In the brush drive of a panel-washing robot, the shafts stand at fixed centres, and this slide presses on the lower strand of the 06B chain to take up its slack, bending it by 8 degrees to each side. It sits halfway between the sprockets in a slot 25.8 mm wide, with the chain's middle 8.5 mm from one wall and about 7.9 mm between the chain's plates and the boss below. An M5 screw lifts it from underneath, in line with the chain. The chain runs greased at 0.5 m/s; reversed at full torque it presses down with about 130 N. Yearly need: 200.

A chain that slides at 0.5 m/s wants a soft, slippery partner, so the shoe is acetal. It needs no lubrication beyond the chain's grease and wears before the plates do.

Its top is a crown of 60 mm radius. Bent by 8 degrees to each side, the chain lies on it over 2 × 60 × sin 8° = 17 mm, well inside the shoe's 30 mm length, so the plates of a new chain clear the end corners. As the chain wears, the screw lifts the shoe and the bend grows; at 14.5 degrees, whose sine is 15/60, the plates reach the corners. By then the chain of 44 pitches, 419 mm, has grown by about 3.4 mm or 0.8%, and it must be changed before that.

At 25 mm wide it is guided by both walls with 0.4 mm of play each, and can't twist on the screw. The screw's tip sits in a blind hole 3.5 mm deep, placed off centre under the chain so that the push doesn't tip the shoe.

It is 7.5 mm high, which just fits under a new chain and leaves 4 mm of acetal over the screw.

The part in CadQuery (millimetres):

```python
"""Chain shoe. The chain's plates slide over its crown; y = 0 is its underside, where the jack screw enters."""

import math

import cadquery as cq

BEAM_L = 1116
BEAM_X = BEAM_L / 2
END_T = 10
CHAIN_X = 576.5
SHOE_L = 30
SHOE_W = 25
SHOE_H = 7.5
SHOE_R = 60
SHOE_HOLE = 3.5
GASKET_T = 1
CASE_X = BEAM_X + END_T + 0.8 * GASKET_T  # the gasket is squeezed by a fifth


def shoe_outline():
    side_h = SHOE_H - SHOE_R + math.sqrt(SHOE_R**2 - (SHOE_L / 2) ** 2)
    return (
        cq.Workplane("XY")
        .moveTo(-SHOE_L / 2, 0)
        .lineTo(SHOE_L / 2, 0)
        .lineTo(SHOE_L / 2, side_h)
        .threePointArc((0, SHOE_H), (-SHOE_L / 2, side_h))
        .close()
    )


SHOE_JACK_Z = CHAIN_X - CASE_X + 0.4  # under the chain's middle; z = 0 is the face toward the wall that lies 8.5 from it, with 0.4 of play

jack_hole = cq.Workplane("XZ", origin=(0, 0, SHOE_JACK_Z)).circle(5.1 / 2).extrude(-SHOE_HOLE)
shoe = shoe_outline().extrude(SHOE_W).cut(jack_hole)

result = shoe
```
